Each aileron and the rudder of a small survey drone is moved by a pushrod. Design the lever that joins the rod to the surface.

The datum is on the surface's outer skin, 14 mm behind the hinge line; the ailerons' hinge lies in that same skin, the rudder's in the opposite one, 8.6 mm away. A 2 mm wood screw comes through the surface at the datum from the far side, and its tip ends 6.1 to 6.9 mm outside the skin. The surface's face is flat there and may be glued.

The rod ends in a ball link, fixed by an M2 screw parallel to the hinge, with its axis 14 mm ahead of the datum and 15 mm out from the skin. The ball, 6 mm wide, sits to one side of the lever.

Air loads put up to 24 N into the rod; a stalled servo can reach 112 N. Travel is up to 25° each way. Outdoors, in all weather. Three per drone: 360 a year.

The eye's place is given, straight out from the hinge, so equal rod travel either way gives nearly equal deflection. What's left is to lead the rod's force back to a foot 14 mm further aft.

I use a slanting blade, 5 mm thick, with a 7.5 mm eye as thick as the blade and a 2.1 mm hole for the M2 screw. A blade of 2 mm would bear the air loads: with the ball 4 mm to one side, 24 N bend and twist it with 96 N mm. Taken as sideways bending alone, that is about 17 MPa on a section of 8.5 x 2 mm. But a stalled servo would break it: its 112 N make 79 MPa in the same way, and printed PA12 breaks at about 48 MPa. At 5 mm the ball sits 5.5 mm to one side, and a stall makes about 17 MPa sideways and 15 MPa in the blade's own plane, 32 MPa together. I ask the rod's designer to allow for the ball's place, and for an M2 x 16 screw: ball and eye take 11 mm of it, which leaves 5 mm for the nut.

The foot is a flange of 12 x 13 mm, 1.6 mm thick, which is glued on and spreads the load over the surface. On the datum, 1.5 mm ahead of its middle, stands a peg, 5.5 mm across and 8 mm long, with a blind 1.5 mm hole, 7.2 mm deep. The wood screw cuts its thread there and clamps the surface from the far side.

Blade, flange and peg point in different directions, so I print the horn in PA12 powder.

The model, in OpenSCAD:

```openscad
// Horn.

$fn = 96;

horn_eye = [-14, -15];  // y, z
eps = 0.01;

// A rectangle with corners of radius r, extruded from z0 to z1.
module pad(x0, x1, y0, y1, z0, z1, r) {
    translate([x0 + r, y0 + r, z0])
        linear_extrude(z1 - z0)
            offset(r)
                square([x1 - x0 - 2 * r, y1 - y0 - 2 * r]);
}

module horn_blade(x0, x1) {
    y = horn_eye[0];
    z = horn_eye[1];
    translate([x0, 0, 0])
        rotate([90, 0, 90])
            linear_extrude(x1 - x0)
                difference() {
                    union() {
                        polygon([[-5, -1], [y - 2.8, z + 2], [y + 2, z - 3], [7, -3], [7, -1]]);
                        translate(horn_eye) circle(d = 7.5);
                    }
                    translate(horn_eye) circle(d = 2.1);
                }
}

difference() {
    union() {
        pad(-6, 6, -5, 8, -1.6, 0, 2);
        translate([0, 0, -8]) cylinder(d = 5.5, h = 8);
        horn_blade(-2.5, 2.5);  // at 2 mm, a stalled servo would break it
    }
    translate([0, 0, -7.2]) cylinder(d = 1.5, h = 7.2 + eps);
}
```
